The maker's name goes on a small plate on the conical outer wall of a charcoal grill. The wall is 0.8 mm sheet and slopes 20°; over the height available its radius of curvature runs from about 180 mm at the top to 198 mm at the bottom. From the plate's centre, measured along the wall, two 20 mm air holes lie 34 mm below and 25 mm to either side, and two 12 mm holes lie 31 mm above and 22 mm to either side. None may be covered. The wall gets hot, and the grill is brushed against, rained on and wiped clean. The plate must not rattle or catch a cloth. Yearly need: 20,000.

Four air holes surround the space, so an oval suits it better than a rectangle: its edge curves away where the holes are. At 80 × 50 mm it clears all four by about 3 mm and still has a broad middle for the name.

It is 0.5 mm stainless 304, blanked, curved and pierced in a form die, then given a heat-proof black coat. The wall's curvature changes with height, but a plain cylindrical bend is simpler to press than a cone. I bend it to 192 mm, between the wall's extremes, and sheet this thin pulls down onto the rest.

Two 2.5 mm holes, 70 mm apart along the curve, take small blind rivets. They sit near the oval's tips, where a loose plate would lift and catch. About 4 mm of metal remains outside each hole, some eight times the thickness, so piercing doesn't distort the edge.

The model, in OpenSCAD:

```openscad
// Badge.

$fn = 96;
CURVE_FN = 720;  // facets of the large curves

BADGE_RIVET_D = 2.4;
RIVET_PLAY = 0.1;
THROUGH = 6;  // length of a cutter that stands across a wall
BADGE_W = 80;
BADGE_H = 50;
BADGE_T = 0.5;
BADGE_CURVE = 192;
BADGE_PITCH = 70;

module outline() {
    linear_extrude(20, center = true)
        scale([1, BADGE_H / BADGE_W])
            circle(d = BADGE_W, $fn = CURVE_FN);
}

module curved_sheet() {
    translate([0, 0, -BADGE_CURVE])
        rotate([90, 0, 0])
            linear_extrude(2 * BADGE_H, center = true)
                difference() {
                    circle(r = BADGE_CURVE + BADGE_T, $fn = CURVE_FN);
                    circle(r = BADGE_CURVE, $fn = CURVE_FN);
                }
}

module rivet_hole() {
    cylinder(h = THROUGH, d = BADGE_RIVET_D + RIVET_PLAY, center = true);
}

module badge() {
    difference() {
        intersection() {
            curved_sheet();
            outline();
        }
        for (side = [-1, 1])
            translate([0, 0, -BADGE_CURVE])
                rotate([0, side * (BADGE_PITCH / 2 / BADGE_CURVE) * 180 / PI, 0])
                    translate([0, 0, BADGE_CURVE + BADGE_T])
                        rivet_hole();
    }
}

badge();
```
